Two lithium cells keep a robot's position counters alive. They hang under the base's deck and are changed through windows in both sides, one at a time.

Datum: midway between the two screw holes, on the deck's underside; x rearward, y sideways, depth down.
- Deck: 6 mm thick here, with M3 clearance holes at y = ±8; screws come from above.
- Cells: 14.5 across, 25 long, leads and a pull ribbon at the outer end. Each must come straight out sideways.
- Windows: x from -78 to 1, depth 2 to 55.
- Casting walls at y = ±42.5; rear wall at x = 5.
- The cells must not rattle or slide out while the robot moves, yet pull out by hand. O-rings 14 x 2 are available.
- Nothing may short a cell. 300 a year.

Acetal insulates, takes threads and mills cleanly, so the holder is one block cut from 22 mm square bar, 56 long.

A blind socket enters each end, 14.8 mm across and 14 deep. That leaves 11 mm of each cell outside to grip. In each socket a groove, 17.6 across and 3 wide, holds an O-ring. Between groove and cell there is only 1.55 mm for the 2 mm cord, so the ring grips the cell and stops it rattling.

The ring also seals the socket, and without a vent the air behind the cell has no way out. With the cell halfway from ring to floor, that air already pushes back with some 15 N, and at the floor far harder, so the cell slides out again. Each socket therefore has a 2 mm vent, drilled up into it from the block's underside at y = ±15.5, which is 1.5 mm from the socket's floor.

The windows end just behind the screws, at x = 1. The cells' axis therefore lies 7 mm forward of the screws and 11 mm down. A cell then reaches x = 0.25 and passes the window.

The two M3 threads, 11 mm deep, go into the solid 28 mm between the sockets. There they miss both cells, and each cell can be changed without disturbing the other.

CAD program (CadQuery, mm):

```python
"""Cell holder. The origin is on the deck's underside, over the cells' axis: 7 mm forward of the brief's datum. x points rearward and z up."""

import math
import cadquery as cq

NEAR, FAR = -1, 1
SIDES = (NEAR, FAR)
LEAD_IN = 0.5
PITCH = {3: 0.5, 4: 0.7, 5: 0.8, 10: 0.75}
DECK_SLOT_X = 114
CELL_SOCKET_D = 14.8
CELL_SOCKET = 14
CELL_GROOVE_D = 17.6
CELL_GROOVE = 3
CELL_GROOVE_AT = 3
CELL_VENT_D = 2  # lets out the air that the O-ring shuts in behind the cell
CELL_VENT_AT = 1.5  # from the socket's floor
HOLDER_X, HOLDER_SIZE, HOLDER_AXIS, HOLDER_SCREW_Y = 107, (22, 56, 22), 11, 8
SCREW_D, SCREW_THREAD = 3, 11


def drill_point(d):
    return d / 2 / math.tan(math.radians(59))


# screws
pilot_d = SCREW_D - PITCH[SCREW_D]
pilot_depth = SCREW_THREAD + 1.8 * PITCH[SCREW_D]
screws = (
    cq.Workplane("XZ", origin=(DECK_SLOT_X - HOLDER_X, HOLDER_SCREW_Y, 0))
    .polyline([
        (0, 0),
        (SCREW_D / 2, 0),
        (SCREW_D / 2, -SCREW_THREAD),
        (pilot_d / 2, -SCREW_THREAD),
        (pilot_d / 2, -pilot_depth),
        (0, -pilot_depth - drill_point(pilot_d)),
    ])
    .close()
    .revolve(360, (0, 0, 0), (0, 1, 0))
    .mirror("XZ", union=True)
)

# cell sockets, each with its lead-in and O-ring groove
end = HOLDER_SIZE[1] / 2
floor = end - CELL_SOCKET
groove = end - CELL_GROOVE_AT
r = CELL_SOCKET_D / 2
sockets = (
    cq.Workplane("XY", origin=(0, 0, -HOLDER_AXIS))
    .polyline([
        (0, floor),
        (r, floor),
        (r, groove - CELL_GROOVE),
        (CELL_GROOVE_D / 2, groove - CELL_GROOVE),
        (CELL_GROOVE_D / 2, groove),
        (r, groove),
        (r, end - LEAD_IN),
        (r + LEAD_IN, end),
        (0, end),
    ])
    .close()
    .revolve(360, (0, 0, 0), (0, 1, 0))
    .mirror("XZ", union=True)
)

# socket vents
vents = (
    cq.Workplane("XY", origin=(0, 0, -HOLDER_SIZE[2]))
    .pushPoints([(0, side * (floor + CELL_VENT_AT)) for side in SIDES])
    .circle(CELL_VENT_D / 2)
    .extrude(HOLDER_SIZE[2] - HOLDER_AXIS - CELL_SOCKET_D / 2 + 0.5)
)

holder = (
    cq.Workplane("XY")
    .box(*HOLDER_SIZE)
    .translate((0, 0, -HOLDER_SIZE[2] / 2))
    .cut(screws)
    .cut(sockets)
    .cut(vents)
)

result = holder
```
